First reduction gear of a micro servo: driven by the motor, it drives the next wheel. It turns freely on a fixed 1.19 mm pin at up to 4,420 rpm, greased. Heights are from the thrust boss that it stands on.

- Motor pinion: 8 teeth, module 0.15, 20°, shift +0.5, axis 4.305 mm away, teeth up to 0.7 mm. Reduction 6.125.
- Next wheel: 50 teeth, module 0.15, 20°, shift -0.4, axis 4.8 mm away, from 0.65 to 1.45 mm. Reduction 50:14.
- Another gear on the same pin starts at 1.6 mm and rests on this one.
- A fixed post beside it leaves a 7.8 mm circle.

At stall the teeth carry 8.3 N from the motor and 27 N to the next wheel. Our hobs start at module 0.3. Quantity: 5,000 a year.

The reductions fix 49 and 14 teeth. At module 0.15 they are too fine for our hobs, so wheel and pinion are metal injection moulded in one piece from stainless 420 and hardened. The form has no undercut and parts on the wheel's face.

The centre distances set the tooth shifts. 4.305 / 0.15 = 28.7 needs -0.3 on the wheel, and 4.8 / 0.15 = 32 needs +0.4 on the pinion. The wheel is 7.56 mm across, 0.12 mm clear of the post's circle.

With only 8.3 N on it, a 0.5 mm wheel face is enough. The pinion fills the other 1.1 mm of the 1.6 mm length.

The bore is sized to 1.2 mm, 0.01 mm over the pin, because play here adds to lost motion. It leaves 0.32 mm of metal below the pinion's roots.

CAD program (build123d, mm):

```python
"""First gear."""

import math
from collections import namedtuple
from build123d import *

UPPER_SEAM = 19
FINE_LEAD_IN = 0.15
THIN_LEAD_IN = 0.1
Teeth = namedtuple("Teeth", "module count shift outside angle thinning rounding", defaults=[0.3])  # rounding: height of the round root, in modules
CUT_PINION_THINNING, CUT_WHEEL_THINNING, MOULDED_THINNING = 0.006, 0.018, 0.018  # off each tooth, for backlash; 0.9 deg of lost motion at the servo's output, all fits counted
MOTOR_PINION, FIRST_WHEEL = Teeth(0.15, 8, 0.5, 1.6, 20, CUT_PINION_THINNING), Teeth(0.15, 49, -0.3, 7.56, 20, MOULDED_THINNING)  # 8.3 N at stall, 430 MPa at the wheel's roots
FIRST_PINION, SECOND_WHEEL = Teeth(0.15, 14, 0.4, 2.52, 20, MOULDED_THINNING), Teeth(0.15, 50, -0.4, 7.68, 20, MOULDED_THINNING)  # 27 N, 780 MPa at the wheel's roots
SECOND_PINION, THIRD_WHEEL = Teeth(0.3, 8, 0.5, 3.24, 20, CUT_PINION_THINNING), Teeth(0.3, 24, -0.5, 7.5, 20, CUT_WHEEL_THINNING)
THIRD_PINION, OUTPUT_GEAR = Teeth(0.3, 10, 0.4, 3.8, 25, CUT_PINION_THINNING), Teeth(0.3, 33, -0.25, 10.35, 25, CUT_WHEEL_THINNING)
STAGES = [(MOTOR_PINION, FIRST_WHEEL), (FIRST_PINION, SECOND_WHEEL), (SECOND_PINION, THIRD_WHEEL), (THIRD_PINION, OUTPUT_GEAR)]
CENTRES = [pinion.module * ((pinion.count + wheel.count) / 2 + pinion.shift + wheel.shift) for pinion, wheel in STAGES]
MOTOR_X = 5.15
MIDDLE_X = MOTOR_X - CENTRES[0]
WHEEL_GAP = 0.15
Pin = namedtuple("Pin", "x d z length")
MIDDLE_PIN = Pin(MIDDLE_X, 1.2, 17.9, 8.5)
FIRST_FACE = 0.5
SECOND_FACE = 0.8
THRUST_H = 0.1
FIRST_GEAR_Z = UPPER_SEAM + THRUST_H
SECOND_GEAR_Z = FIRST_GEAR_Z + FIRST_FACE + WHEEL_GAP
OUTPUT_GEAR_Z = SECOND_GEAR_Z + SECOND_FACE + WHEEL_GAP  # the third pinion starts here too


def level(z):
    return Plane.XY.offset(z)


def edges_at(builder, z):
    return builder.edges().filter_by_position(Axis.Z, z - 1e-4, z + 1e-4).filter_by(Plane.XY)


def rim_at(builder, z, d):
    """The round edge of that diameter at that height."""
    return edges_at(builder, z).filter_by(GeomType.CIRCLE).filter_by(lambda edge: abs(2 * edge.radius - d) < 1e-4)


def root_d(teeth):
    return teeth.module * (teeth.count - 2.5 + 2 * teeth.shift)


def gear_outline(teeth):
    """Involute teeth with round roots, one of them on +X."""
    pressure, pitch_r = math.radians(teeth.angle), teeth.module * teeth.count / 2
    base, root, tip = pitch_r * math.cos(pressure), root_d(teeth) / 2, teeth.outside / 2
    involute = lambda angle: math.tan(angle) - angle
    at_base = (math.pi / 2 + 2 * teeth.shift * math.tan(pressure) - teeth.thinning / teeth.module) / teeth.count + involute(pressure)
    half = lambda r: at_base - involute(math.acos(min(base / r, 1)))
    polar = lambda r, angle: (r * math.cos(angle), r * math.sin(angle))
    foot, step = max(base, root + teeth.rounding * teeth.module), 2 * math.pi / teeth.count
    radii = [foot + (tip - foot) * share for share in (0, 0.08, 0.28, 0.6, 1)]
    with BuildLine() as tooth:
        for side in (-1, 1):
            Spline([polar(r, side * half(r)) for r in radii])
        ThreePointArc(polar(tip, -half(tip)), polar(tip, 0), polar(tip, half(tip)))
        ThreePointArc(polar(foot, half(foot)), polar(root, step / 2), polar(foot, step - half(foot)))
    with BuildSketch() as outline:
        make_face([edge.rotate(Axis.Z, k * 360 / teeth.count) for k in range(teeth.count) for edge in tooth.edges()])
    return outline.sketch


def tooth_end(d, z, way, size=FINE_LEAD_IN):
    """The section of a chamfer over the ends of teeth; way is 1 at an upper end and -1 at a lower one."""
    with BuildSketch(Plane.XZ) as section:
        Polygon((d / 2 - size, z), (d / 2 + size, z - 2 * way * size), (d / 2 + size, z), align=None)
    return section.sketch


length = OUTPUT_GEAR_Z - FIRST_GEAR_Z
with BuildPart() as gear:
    extrude(gear_outline(FIRST_WHEEL), FIRST_FACE)
    with BuildSketch(level(FIRST_FACE)):
        add(gear_outline(FIRST_PINION))
    extrude(amount=length - FIRST_FACE)
    revolve(tooth_end(FIRST_PINION.outside, length, 1, THIN_LEAD_IN), Axis.Z, mode=Mode.SUBTRACT)
    Hole(MIDDLE_PIN.d / 2)
    chamfer(rim_at(gear, 0, MIDDLE_PIN.d), THIN_LEAD_IN)

result = gear.part
```
